We need the last gear and output shaft of a fast steering servo. It passes 0.56 N·m at stall, both ways, and its end is open to splashes. Heights z are from the gear's underside; mm.

1. Driven 41:13 by a pinion of module 0.4, 13 teeth, 20°, shift +0.3, at 10.8 centres, with teeth from z 0 to 4.
2. Lower bearing: 8 outside, 2 wide, z 0 to 2, turning with the gear.
3. Upper bearing: 6 bore, 3 wide, z 6.5 to 9.5, fixed in the case. It must slide off by hand. End play 0.15. Above it, at z 9.5 to 10.7, a 6 × 1 O-ring in a 7.6 bore in the case seals on the shaft.
4. A springy sensor blade, 1.6 thick and 3 wide, enters from below at z 2 to 4 and must turn without lash.
5. A 2 mm stop pin at radius 5.8, in line with the blade's width, takes 97 N.
6. Horn: 25-tooth spline, 5.9 across, z 11.8 to 15.5, with an M2.6 × 6 screw.
7. Another wheel passes over the teeth at z 4 to 6.1, and reaches to 3.76 from the axis. At mid-travel it lies opposite the stop pin; the gear turns 95° each way.
8. Quantity: 50,000 a year.

Teeth, spline and a blind slot in one small part would take many cuts from bar. At 50,000 a year, metal injection moulding forms them together. Stainless 420 hardens and resists splashes.

- The wheel has 41 teeth and a 3.4 mm face. At stall the tooth force is 560 / 8.2 = 68 N, about 140 MPa at the root.
- The lower bearing presses into a ground seat inside the wheel, 0.006 mm tight. The journal is ground to leave 0.005 mm in the upper ring, so that slides off.
- The slot is 1.55 mm wide, so the 1.6 mm blade stays sprung in it. A chamfered mouth guides the blade in.
- The stop pin's hole goes right through, with about 0.8 mm of metal on either side, to the bearing seat and to the tooth roots.
- The thread is 6.3 mm deep. The hollow spline still sees only about 19 MPa in torsion.

The model, in build123d:

```python
"""Output gear."""

import math
from collections import namedtuple
from build123d import *

MOUTH = 0.3  # the lead-in of the journal, bearing seat, slot and pin hole
PRESSURE_ANGLE, BACKLASH = 20, 0.02  # each tooth is this much thin
Gear = namedtuple("Gear", "module teeth shift width z backlash", defaults=[BACKLASH])  # z: the height of its underside in the servo
OUTPUT_WHEEL = Gear(0.4, 41, -0.3, 3.4, 28.2)
END_PLAY = 0.15  # of each shaft; with it all used up, wheels that overlap stay 0.3 apart
LEAD_IN = 0.15
SPLINE_TEETH, SPLINE_D, SPLINE_ROOT_D = 25, 5.9, 5.4  # standard 25T servo spline
SPLINE_L, SPLINE_TOP, SPLINE_CHAMFER = 3.7, 43.7, 0.3
JOURNAL_D, HUB_D = 6, 6.8
UPPER_BEARING_Z = 34.7
LOWER_BEARING = (5, 8, 2)
STEEL_PRESS = 0.006
JOURNAL_PLAY = 0.005
OUTPUT_L, JOURNAL_FROM = SPLINE_TOP - OUTPUT_WHEEL.z, UPPER_BEARING_Z - END_PLAY - OUTPUT_WHEEL.z
JOURNAL_TO = OUTPUT_L - SPLINE_L
RELIEF_D = 7
RELIEF_H = 0.2
SLOT_L, SLOT_W, SLOT_H = 4.4, 1.55, 2  # takes the potentiometer's blade
STOP_R = 5.8
STOP_PIN_D = 2
HORN_THREAD = 2.6
HORN_CORE = 2.15
HORN_THREAD_L = 6.3
HORN_DRILL_L = 7.2
UP = (Align.CENTER, Align.CENTER, Align.MIN)
DOWN = (Align.CENTER, Align.CENTER, Align.MAX)


def level(z):
    return Plane.XY.offset(z)


def polar(r, degrees):
    return r * math.cos(math.radians(degrees)), r * math.sin(math.radians(degrees))


def tip_d(gear):
    return gear.module * (gear.teeth + 2 + 2 * gear.shift)


def root_d(gear):
    return gear.module * (gear.teeth - 2.5 + 2 * gear.shift)


def half_tooth(gear, r):
    """Half the angle that a tooth takes at radius r, in degrees."""
    a = math.radians(PRESSURE_ANGLE)
    pitch_r = gear.module * gear.teeth / 2
    thick = gear.module * (math.pi / 2 + 2 * gear.shift * math.tan(a)) - gear.backlash
    b = math.acos(min(1, pitch_r * math.cos(a) / r))
    return math.degrees(thick / (2 * pitch_r) + math.tan(a) - a - math.tan(b) + b)


def toothed(gear):
    """A gear's outline, with a tooth on +X."""
    low, high, step = root_d(gear) / 2, tip_d(gear) / 2, 360 / gear.teeth
    flank = [(r, half_tooth(gear, r)) for r in (low, (low + high) / 2, high)]
    rising, falling = [polar(r, -half) for r, half in flank], [polar(r, half) for r, half in reversed(flank)]
    with BuildLine() as tooth:
        ThreePointArc(*rising)
        ThreePointArc(rising[-1], (high, 0), falling[0])
        ThreePointArc(*falling)
        ThreePointArc(falling[-1], polar(low, step / 2), polar(low, step - flank[0][1]))
    with BuildSketch() as outline:
        add(Face(Wire([edge.rotate(Axis.Z, k * step) for k in range(gear.teeth) for edge in tooth.edges()])))
    return outline.sketch


def edges_at(part, z):
    return part.edges().filter_by(lambda e: abs(e.bounding_box().min.Z - z) < 0.01 and e.bounding_box().size.Z < 0.01)


def spline_corners():
    step = 360 / SPLINE_TEETH
    tooth = ((SPLINE_ROOT_D, -0.42), (SPLINE_D, -0.1), (SPLINE_D, 0.1), (SPLINE_ROOT_D, 0.42))
    return [polar(d / 2, (k + share) * step) for k in range(SPLINE_TEETH) for d, share in tooth]


def lead_in(d, z, side, size=LEAD_IN):
    """The section that a chamfer takes off diameter d, at the upper (side 1) or lower (-1) end z."""
    with BuildSketch(Plane.XZ) as section:
        Polygon(*[(d / 2 - size, z), (d / 2 + 0.1, z - side * (size + 0.1)), (d / 2 + 0.1, z)][::side], align=None)
    return section.sketch


def output_blank(stock=0.0):
    """The output gear without its drilled holes; stock is what grinding takes a side off the journal and out of the bearing seat."""
    journal_r, seat_r, seat_l = (JOURNAL_D - JOURNAL_PLAY) / 2 + stock, (LOWER_BEARING[1] - STEEL_PRESS) / 2 - stock, LOWER_BEARING[2]
    with BuildPart() as part:
        # Wheel, hub and journal
        extrude(toothed(OUTPUT_WHEEL), OUTPUT_WHEEL.width)
        with BuildSketch(Plane.XZ):
            Polygon((0, JOURNAL_TO), (SPLINE_D / 2, JOURNAL_TO), (journal_r, JOURNAL_TO - MOUTH), (journal_r, JOURNAL_FROM),
                    (HUB_D / 2, JOURNAL_FROM), (HUB_D / 2, OUTPUT_WHEEL.width), (0, OUTPUT_WHEEL.width), align=None)
        revolve(axis=Axis.Z)
        # Spline
        with BuildSketch(level(JOURNAL_TO)):
            Polygon(*spline_corners(), align=None)
        extrude(amount=SPLINE_L)
        revolve(lead_in(SPLINE_D, OUTPUT_L, 1, SPLINE_CHAMFER), Axis.Z, mode=Mode.SUBTRACT)
        # Seat of the lower bearing, and drive slot with its funnel
        Cylinder(seat_r, seat_l, align=UP, mode=Mode.SUBTRACT)
        Cone(seat_r + stock + MOUTH, seat_r, stock + MOUTH, align=UP, mode=Mode.SUBTRACT)
        Cylinder(RELIEF_D / 2, seat_l + RELIEF_H, align=UP, mode=Mode.SUBTRACT)
        with BuildSketch(level(seat_l + RELIEF_H)):
            SlotOverall(SLOT_L, SLOT_W)
        extrude(amount=SLOT_H, mode=Mode.SUBTRACT)
        chamfer(edges_at(part, seat_l + RELIEF_H).filter_by(lambda e: e.length < 2 * SLOT_L), MOUTH)
    return part.part


with BuildPart() as part:
    add(output_blank())
    # Tapped hole for the horn screw, and hole for the stop pin
    with BuildSketch(Plane.XZ):
        top, core, thread = OUTPUT_L, HORN_CORE / 2, HORN_THREAD / 2
        Polygon((0, top), (thread + 0.2, top), (thread, top - 0.2), (thread, top - HORN_THREAD_L), (core, top - HORN_THREAD_L),
                (core, top - HORN_DRILL_L), (0, top - HORN_DRILL_L - core / math.tan(math.radians(59))), align=None)
    revolve(axis=Axis.Z, mode=Mode.SUBTRACT)
    with Locations((STOP_R, 0)):
        Cylinder(STOP_PIN_D / 2, OUTPUT_WHEEL.width, align=UP, mode=Mode.SUBTRACT)
    with Locations((STOP_R, 0, OUTPUT_WHEEL.width)):
        Cone(STOP_PIN_D / 2, STOP_PIN_D / 2 + MOUTH, MOUTH, align=DOWN, mode=Mode.SUBTRACT)

result = part.part
```
